- Job: give a lashing or rope eye a full seat on the narrow edge of a climbing robot's chassis plate.
- Datum: the eye's axis, square to that edge.
- Chassis edge: flat, 12 mm thick, with an M8 thread on the datum and M4 threads 16 mm to each side along the edge.
- Eye: M8 shank, round collar up to 18 mm across. The rope's pull acts 19 mm out from the collar's seat.
- Load: 4 kN along the edge when a fall is arrested.
- The longer eye's shank is 20 mm and must keep at least 14 mm in the chassis.
- Surroundings: fly ash and drips.
- 160 a year.

The collar is 18 mm across and the edge only 12, so without a plate it would overhang by 3 mm on each side. I make the plate 18 mm wide to carry the whole collar, and 42 mm long to take in both M4 threads.

The pull tips the eye with 4,000 × 19 = 76 N m. Half the collar's ring, some 95 mm², takes the push, and its centre lies about 4.5 mm from the eye's axis. So the collar presses with 76 / 0.0045, about 17 kN, or near 180 MPa. 6061-T6 yields at about 275 MPa, so the plate holds with a margin of 1.5. A thickness of 4 mm leaves 16 mm of the shank in the chassis, 2 mm more than it needs.

It is a flat shape with three plain holes, 9 mm and twice 4.5 mm, so the laser cuts it complete from sheet. The corners are rounded by 3 mm, and anodising keeps it from corroding.

The part in OpenSCAD (millimetres):

```openscad
// Eye plate.

$fn = 96;

eps = 0.01;

clearance_4 = 4.5;
clearance_8 = 9;
eye_plate = [42, 18, 4];
eye_plate_radius = 3;
eye_plate_screw = 16;

// A block that stands on z = 0, with round upright edges.
module block(size, radius) {
    linear_extrude(size[2])
        offset(r = radius)
            square([size[0] - 2 * radius, size[1] - 2 * radius], center = true);
}

// A plain clearance hole through the plate.
module clear(x, d) {
    translate([x, 0, -eps])
        cylinder(d = d, h = eye_plate[2] + 2 * eps);
}

difference() {
    block(eye_plate, eye_plate_radius);
    clear(0, clearance_8);
    for (x = [-eye_plate_screw, eye_plate_screw])
        clear(x, clearance_4);
}
```
